A little fingertip, 16 mm wide and ending 19 mm ahead of its last joint, sits in the end cage of a powered hand exoskeleton. This part is the cage's base: it runs round the fingertip and hinges on both sides. The hinge pins are 2 mm rivets across the finger. The previous cage's eyes, 1.4 mm thick, sit on them with their centres 10 mm either side of the middle line, and this part goes outside them. Measured ahead of the hinge axis, an arch over the nail joins it at 12 mm and a sensor's support under the finger at 7.7 mm. A brass plate, soldered along the outside of the side toward the thumb from 2 to 12.5 mm, takes the link that turns the cage and holds it against the load. The fingertip carries 0.6 kg, acting 12.5 mm ahead. One is made a year.

Two sides and a front can be one wire, which leaves no joint within the loop. It is 1.4 mm hard-drawn copper, so the arch, the plate and the sensor's support can be soldered on.

The sides run 11.6 mm from the middle line. That puts each eye 0.2 mm outside its neighbour, enough to turn freely. The eyes have a 2.3 mm bore for the 2 mm rivets and curl toward the palm, so the loop lies 1.85 mm above the hinge line. The front bar is 22 mm ahead; with a 2.8 mm covering on the wire, the fingertip still has 1.6 mm of room. Front corners of 11 mm radius follow its shape and leave 11 mm of straight side. The arch and the plate reach up to 1.5 mm past that, where the wire has turned in by only 0.1 mm, which solder fills.

The load makes 5.9 × 12.5 = 74 N·mm. If one side took it all, the wire would see 274 MPa, under its 400 MPa yield.

CAD program (build123d, mm):

```python
"""Little tip loop."""

import math
from collections import namedtuple
from build123d import *

WIRE = 1.4
KINK = 1.5
EYE_R = 1.85
EYE_TURN = 295
EYE_PLAY = 0.2  # between the two eyes of a hinge
Girth = namedtuple("Girth", "name narrow wide crown keel lean")  # half widths of knuckle ring and middle cage, and of first cage and tip; heights of arches and stirrups; x of the middle stirrup's keel
GIRTHS = ("Little", 10, 13, -11, 12.5), ("", 11.5, 14, -12, 14), ("Thumb", 13.5, 14.5, -12.5, 15)
SLIM, FULL, THICK = (Girth(name, half, half + WIRE + EYE_PLAY, *rest) for name, half, *rest in GIRTHS)  # 18.6, 21.6 and 25.6 clear at the hinges
TIP_R = 11
Size = namedtuple("Size", "name girth first middle tip shaft post lever tilt kind")
LITTLE = Size("Little", SLIM, 22, 22, 22, 20.5, (10, 11.5), -3, 15, "Short")


def bent(*corners, radius=KINK):
    """The path through corners (x, y, z) or (x, y, z, bend radius)."""
    points = [Vector(*tuple(c)[:3]) for c in corners]
    path, start = [], points[0]
    for before, here, after, corner in zip(points, points[1:], points[2:], corners[1:]):
        r = (*corner, radius)[3]
        a, b = (here - before).normalized(), (after - here).normalized()
        half = math.radians(a.get_angle(b)) / 2
        if half < 1e-4:
            continue
        into, out = here - a * r * math.tan(half), here + b * r * math.tan(half)
        straight = (into - start).dot(a)
        assert straight > -1e-4, f"no room for the bend at {here}"
        if straight > 1e-4:
            path.append(Edge.make_line(start, into))
        path.append(Edge.make_three_point_arc(into, here + (b - a).normalized() * r * (1 / math.cos(half) - 1), out))
        start = out
    return path + [Edge.make_line(start, points[-1])]


def curl(at, heading, toward, radius=EYE_R, angle=EYE_TURN):
    """Three points of an eye that leaves a wire's end."""
    at, heading, toward = Vector(at), Vector(heading), Vector(toward)
    return [at + heading * radius * math.sin(t) + toward * radius * (1 - math.cos(t)) for t in (0, math.radians(angle / 2), math.radians(angle))]


def with_eyes(path, start=True, end=True):
    """The path with hinge eyes that curl toward the palm."""
    first = [Edge.make_three_point_arc(*curl(path[0] @ 0, -(path[0] % 0), (0, 0, -1))[::-1])] if start else []
    last = [Edge.make_three_point_arc(*curl(path[-1] @ 1, path[-1] % 1, (0, 0, -1)))] if end else []
    return first + path + last


RAIL_Z = EYE_R


def tip_loop_path(size):
    half = size.girth.wide
    return with_eyes(bent((0, half, RAIL_Z), (size.tip, half, RAIL_Z), (size.tip, -half, RAIL_Z), (0, -half, RAIL_Z), radius=TIP_R))


path = tip_loop_path(LITTLE)
d = WIRE
bore = 0

with BuildPart() as part:
    with BuildSketch(Plane(path[0] @ 0, z_dir=path[0] % 0)):
        Circle(d / 2)
        if bore:
            Circle(bore / 2, mode=Mode.SUBTRACT)
    sweep(path=Wire(path))

result = part.part
```
